A toothed wheel and its drive arms turn between two flat frame bars of a hand-powered tube bender. At the main axis, where a shouldered bolt joins them, the bars lie 53.6 mm apart. This part holds them the same distance apart at their outer end, 488 mm away.

- The moving stack at the main axis is 52 mm high. The rest of the gap is its running play.
- An M16 bolt of class 8.8 passes through a 17.5 mm hole in the upper bar and along this part's axis, then screws into the lower bar. It clamps with about 70 kN.
- The shouldered bolt and other parts of the frame keep the bars in line.
- At the slowest speed the hand lever ends its swing against this part, with about 4 kN, 9 mm above the lower bar.
- From the bolt's axis it is 18.6 mm to a hanging lever and 34 mm to the wheel's teeth.
- 500 a year, for a dry workshop.

Length is what matters here. The spacer is 53.6 mm long, the same as the gap at the main axis, so the bars stay parallel and the stack keeps its 1.6 mm of play. A short spacer would let the bolt draw the outer ends together.

The rest is a plain tube: 30 mm outside with a 17.5 mm bore for the M16 bolt. It needs no spigots, because the bars are kept in line elsewhere. The outside stays 3.6 mm clear of the hanging lever.

The bolt squeezes it hardest at the ends, where a 0.5 mm chamfer leaves a ring from 17.5 to 29 mm. That is 420 mm², so 70,000 / 420 = 167 N/mm², about half of what S355 bears. The lever strikes close to the clamped lower end, so it hardly bends the spacer.

Bright bar of 30 mm is faced to length and drilled. The outside is left as drawn.

The part in OpenSCAD (millimetres):

```openscad
// Base spacer.

$fn = 96;

BAR = 25;
PLATE = 12;
EDGE = 0.5;
CLEAR_M16 = 17.5;
WHEEL_RING = 5;
THIN_RING = 3;
// end play; over thick plate the upper rings are faced to suit
WHEEL_PLAY = 0.6;
HUB_PLAY = 1;
Z_LOWER_BAR = 803;
Z_LOWER_ROCKER = Z_LOWER_BAR + BAR + THIN_RING;
Z_WHEEL = Z_LOWER_ROCKER + PLATE + WHEEL_RING;
Z_TABLE = Z_WHEEL + PLATE;
Z_UPPER_ROCKER = Z_TABLE + WHEEL_RING + WHEEL_PLAY;
Z_UPPER_BAR = Z_UPPER_ROCKER + PLATE + THIN_RING + HUB_PLAY;
FRAME_POST_D = 30;
d = FRAME_POST_D;
bore = CLEAR_M16;
length = Z_UPPER_BAR - Z_LOWER_BAR - BAR;
eps = 0.01;

module chamfered_cylinder(r, h, c) {
    rotate_extrude()
        polygon([
            [0, 0], [r - c, 0], [r, c],
            [r, h - c], [r - c, h], [0, h]
        ]);
}

difference() {
    chamfered_cylinder(d / 2, length, EDGE);
    translate([0, 0, -eps])
        cylinder(d = bore, h = length + 2 * eps);
}
```
